A small drone's pod is a thin nylon shell. Just behind the fuel tank it needs a cross frame that keeps the section in shape.

Datum: centre of the pod's section, z up.
- Shell inside: 147 mm wide, 153 mm high, corner radius 12.5 mm. The frame is bonded to it.
- Free length along the pod: 7 mm, between the rear spar's bosses and the next shell's spigot.
- Fuel hoses, 5 mm, cross at x = ±7, z = +34, and a vent hose at x = 0, z = +23.
- Electric leads cross low down, at x = −41 to −20 and z = −52 to −49, and one at x = 6, z = −22.
- The tank is already in place when the frame goes in from behind.
- Load: only the shell's own flexing.
- Two a year.

The frame has to hold a shape and stay out of the way of everything that crosses it. That suits a flat ring, and 3 mm plywood cut by laser needs no tool.

The outline follows the shell with 0.15 mm left for glue, and its 3 mm fits the 7 mm of free length. One window, 120 × 120 mm with 6 mm corners, runs from z = −64 to +56. Every hose and lead passes through it, so none needs its own hole.

What remains is a band 12 to 13 mm wide, deep enough in its own plane to stop the shell's sides from panting. The top edge is straight at z = +68, clear of the pod's roof, so the frame is bonded along the sides and floor only.

The part in build123d (millimetres):

```python
"""Tank frame. The centre of the pod's section lies at z = POD_Z here, so heights read 42 mm more than in the brief."""

from build123d import *

CUT = Mode.SUBTRACT
GLUE = 0.15  # bond line
PLY = 3
POD_W, POD_H, POD_R, POD_Z, POD_WALL = 150, 156, 14, 42, 1.5
POD_TOP = POD_Z + POD_H / 2
FRAME_TOP = 110
FRAME_BAND = 15
TAB_W = 20
TAB_X = 40


def block(xs, ys, zs, mode=Mode.ADD):
    """A box between two values on each axis."""
    with Locations(Vector(*(sum(span) / 2 for span in (xs, ys, zs)))):
        Box(*(abs(span[1] - span[0]) for span in (xs, ys, zs)), mode=mode)


def across(y):
    """The plane across the aircraft at y, in which a sketch's coordinates are x and z."""
    return Plane.XZ.offset(-y)


def pod_face(y, inset=0, share=1):
    with BuildSketch(across(y)) as section:
        with Locations((0, POD_Z)):
            RectangleRounded(POD_W * share - 2 * inset, POD_H * share - 2 * inset, max(POD_R * (0.2 + 0.8 * share) - inset, 0.5))
    return section.sketch


def rounded_face(plane, centre, width, height, radius):
    with BuildSketch(plane) as section:
        with Locations(centre):
            RectangleRounded(width, height, radius)
    return section.sketch


windows = [(-22, 98)]
slots = ()
crown = 0

with BuildPart() as plate:
    extrude(pod_face(0, POD_WALL + GLUE), amount=PLY / 2, both=True)
    for way in (1, -1):
        block((way * crown / 2, way * POD_W), (-PLY, PLY), (FRAME_TOP, POD_TOP), CUT)
    for z0, z1 in windows:
        extrude(rounded_face(across(0), (0, (z0 + z1) / 2), POD_W - 2 * FRAME_BAND, z1 - z0, 6), amount=PLY, both=True, mode=CUT)
    for z in slots:
        for x in (-TAB_X, TAB_X):
            block((x - TAB_W / 2 - GLUE, x + TAB_W / 2 + GLUE), (-PLY, PLY), (z - GLUE, z + PLY + GLUE), CUT)

result = plate.part
```
